Three jaws slide in open channels on top of a gripper's body. This part closes the channels and holds the jaws down. Heights are from the body's top face.

The body is Ø44.4. Its channels are 14.5 wide, at 0°, 120° and 240°. Between them, at 60°, 180° and 300°, it has notches 9.8 wide with round ends, in to radius 11.5, which should stay open. Six M2.5 threads, 6.6 deep, lie 15.4 along each channel's direction and 10.6 to either side.

The fingers sweep over this part with their undersides at 3.3, so screws and all must stay below that.

Gripping tips the jaws, and each inner end then pushes up with as much as 700 N, on a narrow edge between radius 5 and 9, while it slides. The place is clean and lightly greased. 200 are needed a year.

A narrow edge that slides under 700 N would plough a soft plate. I choose 42CrMo4, hardened to 52 HRC and ground on both faces, so it serves as the fourth side of all three channels.

One plate does for all the jaws. Its outline, with the three notches of the body, is laser-cut from sheet, and the holes are drilled and countersunk before hardening.

It is 2.3 thick, which leaves 1 mm under the fingers. The screws are countersunk to Ø5.5, so their heads stay flush and take none of that gap.

Three jaws together lift with 2100 N at most. Six M2.5 screws share it at 350 N each, about 103 MPa, so the small screws are enough. The upper edges are broken by 0.2 mm.

The part in CadQuery (millimetres):

```python
"""Top cover. One notched plate, hardened and ground; it is the top of all three ways, and holds down the jaws' noses against the grip."""

import math

import cadquery as cq

CLEAR = {2.5: 2.9, 3: 3.4, 4: 4.5}  # ISO 273 clearance holes
SINK = {2.5: 5.5, 4: 9.0}  # 90 degree countersinks for ISO 7046 and ISO 10642 heads
THIRDS = (0, 120, 240)
BODY_D = 44.4
NOTCH_W = 9.8
NOTCH_ROOT_R = 11.5
COVER_T, COVER_BREAK = 2.3, 0.2
COVER_SCREW, COVER_SCREW_X, COVER_SCREW_Y = 2.5, 15.4, 10.6
BETWEEN_JAWS = (60, 180, 300)


def cover_holes():
    r = math.hypot(COVER_SCREW_X, COVER_SCREW_Y)
    half = math.atan2(COVER_SCREW_Y, COVER_SCREW_X)
    angles = [math.radians(a) + side * half for a in THIRDS for side in (-1, 1)]
    return [(r * math.cos(a), r * math.sin(a)) for a in angles]


def notches(z):
    """The three notches between the jaws, shared by the body and its cover."""
    return (
        cq.Workplane("XY", origin=(0, 0, z))
        .polarArray(NOTCH_ROOT_R + BODY_D / 4, BETWEEN_JAWS[0], 360, 3)
        .slot2D(BODY_D / 2, NOTCH_W)
    )


cover = (
    cq.Workplane("XY")
    .circle(BODY_D / 2)
    .extrude(COVER_T)
    .cut(notches(0).extrude(COVER_T))
    .faces(">Z")
    .edges()
    .chamfer(COVER_BREAK)
    .faces(">Z")
    .workplane(origin=(0, 0, COVER_T))
    .pushPoints(cover_holes())
    .cskHole(CLEAR[COVER_SCREW], SINK[COVER_SCREW], 90)
)

result = cover
```
